Three nested compression springs in a cylinder help to carry a robot's arm. Design the front end that they push against. All positions are from the cylinder's axis.

- Springs, outside diameter and wire: 194 x 21, 148 x 18 and 106 x 13 mm. Together they press with up to 29 kN and must stay centred.
- At the far end their seats step forward by 3 mm from each spring to the next one inside. All three are fitted at the same length.
- A rod gland is pressed in from outside. It has a 56 mm spigot and a 76 mm flange.
- The cylinder ends in a flange 224 mm square and 20 mm thick, with a 201 mm opening and eight M10 threads at (±98, ±70) and (±70, ±98) mm.
- The end must come off to change the springs. Even at their fitted length these press with 11 kN. Off the robot, the eye on the rod's front end rests on the gland and holds this load, so that end, rod and springs come out as one pack.
- Yearly need: 300.

The load is 29 kN of spring force, passed to eight M10 screws: 3.6 kN each, or 62 MPa. A 20 mm plate of S235 takes this without ribs.

The outline repeats the flange's 224 mm square, with 50 mm corners that leave over 7 mm of metal outside the screw holes. Outline and centre hole are laser cut. The seats are then machined, and the plate is tumbled and powder coated, with its inner face, the gland's bore and the rings under the screw heads masked: a coat of 0.06 mm would close the bore by 0.12 mm, and would creep under the screws' load.

Three stepped pockets, 196, 150 and 108 mm across, hold the springs with 1 mm of room all round. Their floors lie 3, 6 and 9 mm deep, which matches the steps at the far end. The outer spring carries the most and sits nearest to the screws.

That leaves 11 mm in the middle, bored to 56 mm for the gland's press fit, with a 0.5 mm lead at the mouth. The screw holes are 11 mm.

The eight screws may be undone only off the robot, with the rod's eye resting on the gland. At any other time they alone hold back 11 kN or more, and the springs would throw the plate off. The pack itself is opened under a press.

The model, in FreeCAD:

```python
"""Balancer plate."""

import FreeCAD as App
import Part
from FreeCAD import Vector

CLEARANCE = {3: 3.4, 4: 4.5, 5: 5.5, 6: 6.6, 8: 9, 10: 11, 12: 13.5, 16: 17.5}


def corners(u, v):
    return [(u, v), (-u, v), (-u, -v), (u, -v)]


END_PLATE = 20
END_SQUARE = 224
END_CORNER = 50
SPRING_STEP = 3
SPRINGS = {"Outer spring": 194, "Middle spring": 148, "Inner spring": 106}  # outside diameters
GLAND_SPIGOT = 56
GLAND_LEAD = 0.5  # chamfer at the mouth: the seat is a fit
END_SCREW = 10
END_SPOTS = corners(98, 70) + corners(70, 98)

plate = Part.makeBox(END_SQUARE, END_SQUARE, END_PLATE, Vector(-END_SQUARE / 2, -END_SQUARE / 2, 0))
plate = plate.makeFillet(END_CORNER, [e for e in plate.Edges if e.BoundBox.ZLength > END_PLATE / 2])

# Spring pockets, stepped up from the underside
for k, outside in enumerate(SPRINGS.values(), 1):
    plate = plate.cut(Part.makeCylinder((outside + 2) / 2, k * SPRING_STEP))

# Gland seat, open to the top
seat_floor = len(SPRINGS) * SPRING_STEP
lead_floor = END_PLATE - GLAND_LEAD
r = GLAND_SPIGOT / 2
plate = plate.cut(Part.makeCylinder(r, lead_floor - seat_floor, Vector(0, 0, seat_floor)))
plate = plate.cut(Part.makeCone(r, r + GLAND_LEAD, GLAND_LEAD, Vector(0, 0, lead_floor)))

# Clearance holes for the end screws
for x, y in END_SPOTS:
    plate = plate.cut(Part.makeCylinder(CLEARANCE[END_SCREW] / 2, END_PLATE, Vector(x, y, 0)))

result = plate.removeSplitter()
Part.show(result)
```
